The top of a toy quadcopter's body, 100,000 a year, carries four folding arms, the boards and the camera. From the ground under the body's centre, camera toward -y, it meets the lower half at z 17.4; arm hubs 4.8 mm in radius with 3.25 mm bores turn at x and y ±18 from z 14.3 to 22.1, with 35 N sideways or 0.35 N m of tilt, and below each the lower half has a seat at z 14.5 and passes a 1.4 × 5 mm screw whose head bears at z 13.7. Inside go a circuit board from z 16.1 to 16.9 with 1.6 mm holes at x ±12.4, y ±8.6, a 20 × 15 mm video board from z 20.9 to 21.5, a 6 × 6 × 3 mm camera centred at z 17.4, a charging plug from -x and each arm's two 0.5 mm leads.

Everything inside but the cell can hang from this piece, so all posts, pins and ribs point down and one ABS moulding, parted at the seam, draws them straight.

Each pivot is a 3.1 mm post under a round cap, with 0.15 mm of play in the hub. It reaches the seat at z 14.5, so it is held at both ends: 35 N × 7.7 mm / 4 over 2.6 mm³ gives 26 MPa. The 0.35 N m of tilt is to be tested. The screw enters it by 4.2 mm.

The circuit board sits on four bosses. Two have 1.5 mm pins that set its place, and two take screws. Ribs from the bosses end in steps for the video board's corners, with 0.1 mm of play round it, and two more ribs back the camera. A small fork at each pivot holds the two leads until the lower half shuts them in. The roof is faceted, with walls 1.0 mm thick.

CAD program (CadQuery, mm):

```python
"""Upper shell."""

import math
import cadquery as cq

WALL = 1.0
RIB_T = 1.2
DRAFT = 1.0
SLIGHT_DRAFT, LEAST_DRAFT = 0.6, 0.5
PIVOT_XY = 18.0
PIVOT_R = PIVOT_XY * math.sqrt(2)
SEAM_Z = 17.4
WAIST_X, WAIST_Y = 15.2, 15.9
LEDGE_Z = 19.5
ROOF_Z = 25.8
ROOF_NOTCH, ROOF_SHOULDER, ROOF_TIP = (8.6, 0), (10.9, 6.0), (9.4, 9.4)
VALLEY_FOOT = (12.8, 0, LEDGE_Z)
RIDGE_FOOT = (14.0, 14.0, 22.9)
SHOULDER_R = 0.8
LUG_Z0 = 12.5
CAP_R, CAP_Z0, CAP_Z1 = 5.6, 22.2, 23.5
CAP_DISH_R, CAP_DISH = 4.8, 0.3
SOCKET_R = 5.0  # the room in which a hub turns
NECK_R = SOCKET_R + WALL + 0.1
NOSE_W = 8.6
NOSE_Y = -16.4
NOSE_Z1 = 21.5
BEZEL_D, BEZEL_Y = 7.2, -17.1
LENS_D, LENS_Y = 5.0, -17.3
LENS_PLAY = 0.2
PORT_X, PORT_W, PORT_NOTCH = -16.0, 5.4, 1.4
HOOD_W, HOOD_Z1 = 9.6, 21.8
CREST_W, CREST_Z1 = 3.0, 22.4
POST_D = 3.1
SCREW_D = 1.4
SCREW_LENGTH = 5
POST_Z0 = 14.5
PILOT_D, PILOT_DEPTH = 1.15, 7.7
FORK_W, FORK_R, FORK_Z0, FORK_DEPTH = 3.1, (5.35, 6.65), 13.65, 0.75
BOARD_Z0, BOARD_T = 16.1, 0.8
BOARD_Z1 = BOARD_Z0 + BOARD_T
BOSS_X, BOSS_Y = 12.4, 8.6
BOARD_SCREWS, BOARD_PINS = ([(s * BOSS_X, s * turn * BOSS_Y) for s in (-1, 1)] for turn in (1, -1))
SCREW_BOSS_D, PIN_SHOULDER_L = 3.4, 2.8
BOARD_PIN_D = 1.5
BOARD_PIN_H = 1.3
CAMERA_W, CAMERA_T = 6.0, 3.0
CAMERA_Y = NOSE_Y + WALL + 0.5
CAMERA_PLAY = 0.1
CAMERA_RIB_X, CAMERA_RIB_Z0 = 2.8, 18.4
VIDEO_SIZE = (20.0, 15.0, 0.6)
VIDEO_CORNER = 1.0
VIDEO_PLAY = 0.1
VIDEO_Z0 = 20.9
VIDEO_Z1 = VIDEO_Z0 + VIDEO_SIZE[2]
VIDEO_RIB_L = 4.2  # from a boss's middle
LEAD_D = 0.5


def lean(height, draft=DRAFT):
    """How far a drafted wall leans over that height."""
    return height * math.tan(math.radians(draft))


def at_pivots(body):
    """The body at each of the four pivots, with its x along the open arm."""
    return cq.Workplane("XY").polarArray(PIVOT_R, 45, 360, 4).eachpoint(lambda loc: body.val().moved(loc))


def at_points(points, body):
    """The body at each of the points."""
    return cq.Workplane("XY").pushPoints(points).eachpoint(lambda loc: body.val().moved(loc))


def beyond(origin, normal):
    """A slab on the outer side of a plane, large enough to trim a quarter of the body."""
    plane = cq.Plane(origin=origin, normal=normal)
    return cq.Workplane(plane).rect(4 * PIVOT_R, 4 * PIVOT_R).extrude(2 * PIVOT_R)


def waist(z, inset=0.0):
    """The body's sides from the seam to z: a square from pivot to pivot, drawn in between them."""
    p = PIVOT_XY
    body = cq.Workplane("XY", origin=(0, 0, SEAM_Z)).box(PIVOT_R, PIVOT_R, z - SEAM_Z, centered=False)
    sides = [
        (cq.Vector(WAIST_X, 0, SEAM_Z), cq.Vector(p, WAIST_X - p, 0)),
        (cq.Vector(0, WAIST_Y, SEAM_Z), cq.Vector(WAIST_Y - p, p, 0)),
    ]
    for foot, outward in sides:
        outward = outward.normalized()
        body = body.cut(beyond(foot - outward * inset, outward + cq.Vector(0, 0, lean(1))))
    return body.mirror("YZ", union=True).mirror("XZ", union=True)


def facet(a, b, c, inset=0.0):
    """What lies above the plane through three corners of the roof."""
    a, b, c = cq.Vector(*a), cq.Vector(*b), cq.Vector(*c)
    normal = (b - a).cross(c - a).normalized()
    if normal.z < 0:
        normal = normal * -1
    return beyond(a - normal * inset, normal)


def roof(inset=0.0):
    """The faceted roof: a flat star, with a ridge to each pivot and a valley to each side."""
    notch, shoulder, tip = ((*p, ROOF_Z) for p in (ROOF_NOTCH, ROOF_SHOULDER, ROOF_TIP))
    facets = [(notch, shoulder, VALLEY_FOOT), (shoulder, tip, RIDGE_FOOT)]
    facets += [[(y, x, z) for x, y, z in corners] for corners in facets]
    seam = cq.Workplane("XY", origin=(0, 0, SEAM_Z))
    body = seam.box(PIVOT_R, PIVOT_R, ROOF_Z - SEAM_Z - inset, centered=False)
    for corners in facets:
        body = body.cut(facet(*corners, inset))
    ledge = cq.Workplane("XY", origin=(0, 0, SEAM_Z)).box(
        2 * PIVOT_R, 2 * PIVOT_R, LEDGE_Z - SEAM_Z - inset, centered=(True, True, False)
    )
    return (
        body.mirror("YZ", union=True)
        .mirror("XZ", union=True)
        .union(ledge)
        .intersect(waist(ROOF_Z + 1, inset))
    )


def block(x0, x1, y0, y1, z0, z1, draft=DRAFT):
    """A block that has its full size at z0 and tapers toward z1."""
    width, length, height = x1 - x0, y1 - y0, abs(z1 - z0)
    d = lean(height, draft)
    # The wedge's own y points from z0 to z1
    plane = cq.Plane(
        origin=((x0 + x1) / 2, (y0 + y1) / 2, z0),
        xDir=(1, 0, 0),
        normal=(0, -1 if z1 > z0 else 1, 0),
    )
    return cq.Workplane(plane).wedge(
        width, height, length, d, d, width - d, length - d, centered=(True, False, True)
    )


def drum(radius, z0, z1, draft=DRAFT):
    """A cylinder about z that has its full radius at z0 and tapers toward z1."""
    return (
        cq.Workplane("XZ")
        .polyline([(0, z0), (radius, z0), (radius - lean(abs(z1 - z0), draft), z1), (0, z1)])
        .close()
        .revolve(360, (0, 0, 0), (0, 1, 0))
    )


def bezel():
    """The half of the ring round the lens that lies above the seam."""
    above = cq.Workplane("XY", origin=(0, BEZEL_Y, SEAM_Z)).box(
        2 * BEZEL_D, 2 * BEZEL_D, BEZEL_D, centered=(True, True, False)
    )
    return (
        cq.Workplane("XZ", origin=(0, NOSE_Y + WALL / 2, SEAM_Z))
        .circle(BEZEL_D / 2)
        .extrude(NOSE_Y + WALL / 2 - BEZEL_Y)
        .faces("<Y")
        .edges()
        .chamfer(0.25)
        .intersect(above)
    )


def lens_hole():
    return (
        cq.Workplane("XZ", origin=(0, CAMERA_Y + 0.1, SEAM_Z))
        .circle((LENS_D + LENS_PLAY) / 2)
        .extrude(CAMERA_Y - LENS_Y + 0.5)
    )


def upper_skin():
    """The upper shell as one solid, without its caps."""
    nose = block(-NOSE_W / 2, NOSE_W / 2, NOSE_Y, -ROOF_NOTCH[0], SEAM_Z, NOSE_Z1)
    hood = block(PORT_X, -ROOF_NOTCH[0], -HOOD_W / 2, HOOD_W / 2, SEAM_Z, HOOD_Z1)
    crest = block(PORT_X + PORT_NOTCH + 0.2, -ROOF_NOTCH[0], -CREST_W / 2, CREST_W / 2, HOOD_Z1, CREST_Z1)
    return (
        waist(ROOF_Z)
        .intersect(at_pivots(drum(NECK_R, SEAM_Z, CAP_Z0, SLIGHT_DRAFT)))
        .union(roof())
        .union(nose.faces(">Z").edges("|Y").fillet(SHOULDER_R))
        .union(bezel())
        .union(hood.faces(">Z").edges("|X").fillet(SHOULDER_R))
        .union(crest)
    )


def upper_room():
    half = CAMERA_W / 2 + 2 * CAMERA_PLAY
    return (
        roof(WALL)
        .union(block(-half, half, CAMERA_Y - CAMERA_PLAY, -ROOF_NOTCH[0], SEAM_Z, SEAM_Z + CAMERA_W / 2 + CAMERA_PLAY))
        .union(block(PORT_X + WALL, -ROOF_NOTCH[0], WALL - HOOD_W / 2, HOOD_W / 2 - WALL, SEAM_Z, HOOD_Z1 - WALL))
        .cut(at_pivots(drum(NECK_R + 0.1, ROOF_Z, SEAM_Z - 1, SLIGHT_DRAFT)))
    )


def port_notch(z):
    """The port's window, open up or down to z, so that two fingernails reach the charging plug."""
    return block(PORT_X - 1, PORT_X + PORT_NOTCH, -PORT_W / 2, PORT_W / 2, SEAM_Z, z)


def pilot(depth):
    """The hole into which a 1.4 tapping screw cuts, from z = 0 upward."""
    mouth = cq.Solid.makeCone(SCREW_D / 2, PILOT_D / 2 - 0.05, 0.3)
    return drum(PILOT_D / 2, 0, depth, SLIGHT_DRAFT).union(cq.Workplane(obj=mouth))


def pivot_post():
    """The post under a cap: the arm turns on it and the screw cuts into it."""
    return (
        drum(POST_D / 2, CAP_Z0, POST_Z0, SLIGHT_DRAFT)
        .faces("<Z")
        .edges()
        .chamfer(0.2)
        .cut(pilot(PILOT_DEPTH).translate((0, 0, POST_Z0)))
    )


def lead_fork():
    """Holds a motor's two leads where they leave the hub, until the lower shell's gutter shuts them in."""
    slot = cq.Workplane("XY", origin=(-FORK_R[0], 0, FORK_Z0)).box(
        4 * WALL, 2 * LEAD_D, FORK_DEPTH, centered=(True, True, False)
    )
    return (
        block(-FORK_R[1], -FORK_R[0], -FORK_W / 2, FORK_W / 2, ROOF_Z, FORK_Z0, SLIGHT_DRAFT)
        .cut(slot)
        .faces("<Z")
        .edges("|X")
        .filter(lambda e: abs(e.Center().y) < 2 * LEAD_D)
        .chamfer(0.15)
    )


def video_ribs():
    """A rib from each boss carries a corner of the video board on a step."""
    width, length, _ = VIDEO_SIZE
    aim = math.atan2(length / 2 - VIDEO_CORNER - BOSS_Y, width / 2 - VIDEO_CORNER - BOSS_X)
    # The board's room widens downward from the step
    play = VIDEO_PLAY + lean(2 * WALL, 10)
    outline = (
        cq.Sketch()
        .rect(width + 2 * play, length + 2 * play)
        .vertices()
        .fillet(VIDEO_CORNER + play)
    )
    board_room = (
        cq.Workplane("XY", origin=(0, 0, VIDEO_Z1 - 2 * WALL))
        .placeSketch(outline)
        .extrude(2 * WALL, taper=10)
    )
    return (
        block(0, VIDEO_RIB_L, -RIB_T / 2, RIB_T / 2, ROOF_Z, VIDEO_Z0 - 0.5, SLIGHT_DRAFT)
        .rotate((0, 0, 0), (0, 0, 1), math.degrees(aim))
        .translate((BOSS_X, BOSS_Y, 0))
        .mirror("YZ", union=True)
        .mirror("XZ", union=True)
        .cut(board_room)
    )


def pivot_cap():
    dish = cq.Solid.makeCone(
        CAP_DISH_R - CAP_DISH / 2, CAP_DISH_R, CAP_DISH, pnt=cq.Vector(0, 0, CAP_Z1 - CAP_DISH)
    )
    return (
        drum(CAP_R, CAP_Z0, CAP_Z1)
        .faces(">Z")
        .edges()
        .fillet(0.3)
        .cut(cq.Workplane(obj=dish))
    )


def make_upper_shell():
    # The flight board is set by two pins and screwed to the other two bosses; two ribs back the camera
    screw_boss = drum(SCREW_BOSS_D / 2, ROOF_Z, BOARD_Z1, SLIGHT_DRAFT)
    screw_hole = pilot(SCREW_LENGTH + WALL).translate((0, 0, BOARD_Z1))
    pin = (
        block(-RIB_T / 2, RIB_T / 2, -PIN_SHOULDER_L / 2, PIN_SHOULDER_L / 2, ROOF_Z, BOARD_Z1, LEAST_DRAFT)
        .union(drum(BOARD_PIN_D / 2 + lean(ROOF_Z - BOARD_Z1, LEAST_DRAFT), ROOF_Z, BOARD_Z1, LEAST_DRAFT))
        .union(drum(BOARD_PIN_D / 2, BOARD_Z1, BOARD_Z1 - BOARD_PIN_H, 0))
        .faces("<Z")
        .edges()
        .chamfer(0.3)
    )
    back = CAMERA_Y + CAMERA_T + 1.5 * CAMERA_PLAY
    camera_rib = block(-RIB_T / 2, RIB_T / 2, back, back + 2 * WALL, ROOF_Z, CAMERA_RIB_Z0, SLIGHT_DRAFT)
    bounds = roof(WALL / 2).union(block(-PIVOT_XY, PIVOT_XY, -PIVOT_XY, PIVOT_XY, SEAM_Z, LUG_Z0))
    inner = (
        video_ribs()
        .union(at_points(BOARD_SCREWS, screw_boss))
        .cut(at_points(BOARD_SCREWS, screw_hole))
        .union(at_points(BOARD_PINS, pin))
        .union(at_pivots(lead_fork()))
        .union(at_points([(-CAMERA_RIB_X, 0), (CAMERA_RIB_X, 0)], camera_rib))
        .intersect(bounds)
    )
    socket = drum(SOCKET_R + lean(CAP_Z0 - SEAM_Z, SLIGHT_DRAFT), SEAM_Z, CAP_Z0, SLIGHT_DRAFT)
    return (
        upper_skin()
        .cut(upper_room())
        .cut(at_pivots(socket))
        .union(at_pivots(pivot_cap()))
        .union(at_pivots(pivot_post()))
        .cut(lens_hole())
        .cut(port_notch(HOOD_Z1))
        .union(inner)
    )


result = make_upper_shell()
```
